Two of these bearings, 6,000 a year, hang the bait door's 4 mm stainless hinge rod under the flat roof of a bait boat's tunnel, where they stay wet and meet sand. With the rod's axis as datum, the roof lies 5 mm above it and has two blind holes for 2.9 mm tapping screws, 9 and 22 mm forward; the door's edge stands 5.3 mm aft, and along the rod there is 7.5 mm of room from the screws' line to the door's knuckle and 15 mm to the tunnel's wall. Each bearing carries about 4 N downward from the loaded door, which swings through 164 degrees.

Slow swinging on a wet steel rod without grease suits acetal, which slides well and takes up little water. Moulding gives the bore and the foot in one shot.

The foot is 14 mm wide, 31.5 mm long and 4 mm thick, and lies flat on the roof. Both screws go through it on the side away from the door, because the door's edge leaves only a few millimetres aft of the rod. The 14 mm width keeps 0.5 mm clear of the knuckle.

Under the foot a rounded lug surrounds the rod with 1.8 to 1.9 mm of plastic below it. The bore starts at 4.2 mm and widens slightly towards one end, so the mould's pin draws and sand has somewhere to go. The lug is 13.3 mm long at the rod's axis, so spread evenly the load presses on 4 x 13.3 = 53 mm2, less than 0.1 MPa. In the widening bore the rod bears first at the narrow end, but even 1 mm of length there gives only 4 / (4 x 1) = 1 MPa, so wear by load is no concern.

The model, in CadQuery:

```python
"""Hinge block."""

import math
import cadquery as cq

DRAFT = 1.5
SLOPE = math.tan(math.radians(DRAFT))
CLEAR_D = 3.3
TUNNEL_Z = 66
HINGE_Y, HINGE_Z = 218, TUNNEL_Z - 5
ROD_D = 4
ROD_PLAY = 0.2
KNUCKLE_R = 4.3
BLOCK_W = 14
BLOCK_T = 4
BLOCK_SCREWS_Y = (227, 240)


def outline(width, length, radius, grow=0):
    """A rectangle with round corners."""
    return cq.Sketch().rect(width + 2 * grow, length + 2 * grow).vertices().fillet(radius + grow)


def rod_bore():
    """For the hinge rod, through the block; it widens toward +X."""
    length = BLOCK_W + 1
    tip_r = (ROD_D + ROD_PLAY) / 2
    return cq.Workplane(
        obj=cq.Solid.makeCone(tip_r, tip_r + 0.009 * length, length, cq.Vector(-length / 2, 0, 0), cq.Vector(1, 0, 0))
    )


top, r = TUNNEL_Z - HINGE_Z, KNUCKLE_R - 0.2

grow = SLOPE / 2 * (top + r)
lug_ends = (
    cq.Workplane("XY", origin=(0, 0, -r))
    .rect(BLOCK_W - 0.8, 4 * r)
    .workplane(offset=top + r)
    .rect(BLOCK_W - 0.8 + 2 * grow, 4 * r + 2 * grow)
    .loft(ruled=True)
)
lug = (
    cq.Workplane("YZ")
    .moveTo(-r, 0)
    .lineTo(-r - 0.15, top)
    .lineTo(r + 0.15, top)
    .lineTo(r, 0)
    .threePointArc((0, -r + 0.1), (-r, 0))
    .close()
    .extrude(BLOCK_W, both=True)
    .intersect(lug_ends)
)

y0, y1 = -r - 0.4, BLOCK_SCREWS_Y[1] - HINGE_Y + 5
block = (
    cq.Workplane("XY", origin=(0, (y0 + y1) / 2, top))
    .placeSketch(
        outline(BLOCK_W, y1 - y0, 0.5),
        outline(BLOCK_W, y1 - y0, 0.5, -SLOPE * BLOCK_T).moved(cq.Location(cq.Vector(0, 0, -BLOCK_T))),
    )
    .loft(ruled=True)
)

bearing = (
    block.union(lug)
    .cut(rod_bore())
    .copyWorkplane(cq.Workplane("XY", origin=(0, 0, top)))
    .pushPoints([(0, y - HINGE_Y) for y in BLOCK_SCREWS_Y])
    .hole(CLEAR_D)
)

result = bearing
```
